- Free-running pivot of a camera cradle; a motor drives the cradle's other side.
- Datum: the floor of a recess in the cradle's hub, 25.1 mm across and 1.5 mm deep.
- M3 × 25 screws come through the 21 mm hub at three of the four corners of a square on a 19 mm circle.
- A ball bearing, 8 × 16 × 5 mm, sits on the axle from 11.5 to 16.5 mm off the datum. Only its inner ring may be touched, up to 10.5 mm across.
- The bearing's mount starts 5.5 mm off the datum, with a recess 27 mm across and 2 mm deep. The cradle may sit up to 2.5 mm nearer to it.
- Carries half of a 1 kg cradle, and 6.5 times that in a hard landing.
- 40 a year.

At 32 N in the worst landing, strength hardly matters; true running does. The axle is turned from 7075-T6, with its flange and bearing seat on one axis.

The flange is 25 mm across to centre in the hub's recess. It is 5 mm thick, so each M3 × 25 screw, after 21 mm of hub, finds 4 mm of thread. Its outer face just reaches the floor of the mount's recess when the cradle sits 2.5 mm over, so it can't be thicker.

A 10.4 mm neck then runs out to the bearing and meets only its inner ring. The seat is 7.97 mm across, so the ring slides on, and ends 0.1 mm short of the ring's far face. A washer under an M4 screw in the axle's threaded bore therefore clamps the ring, not the axle's end.

The model, in OpenSCAD:

```openscad
// Idler axle.

$fn = 96;

LEAD_IN = 0.5;
RETAIN = 0.03;
FRONT_BEARING = [25, 37, 7];
SHAFT_PCD = 19;
IDLER_BEARING = [8, 16, 5];
AXLE_FLANGE = 5;
AXLE_SHOULDER = 6.5;
HUB_SCREWS = [0, 90, 180];
eps = 0.01;

shoulder = AXLE_FLANGE + AXLE_SHOULDER;
end = shoulder + IDLER_BEARING[2] - 0.1;
bore = 4;
shoulder_d = 10.4;
seat_d = IDLER_BEARING[0] - RETAIN;
tip_chamfer = 0.3;

// Half a section about z
module lathe_profile() {
    polygon([
        [bore / 2, 0],
        [FRONT_BEARING[0] / 2 - LEAD_IN, 0],
        [FRONT_BEARING[0] / 2, LEAD_IN],
        [FRONT_BEARING[0] / 2, AXLE_FLANGE],
        [shoulder_d / 2, AXLE_FLANGE],
        [shoulder_d / 2, shoulder],
        [seat_d / 2, shoulder],
        [seat_d / 2, end - tip_chamfer],
        [seat_d / 2 - tip_chamfer, end],
        [bore / 2, end]
    ]);
}

difference() {
    rotate_extrude() lathe_profile();
    for (angle = HUB_SCREWS)
        rotate([0, 0, angle])
            translate([SHAFT_PCD / 2, 0, -eps])
                cylinder(d = 3, h = AXLE_FLANGE + 2 * eps);
}
```
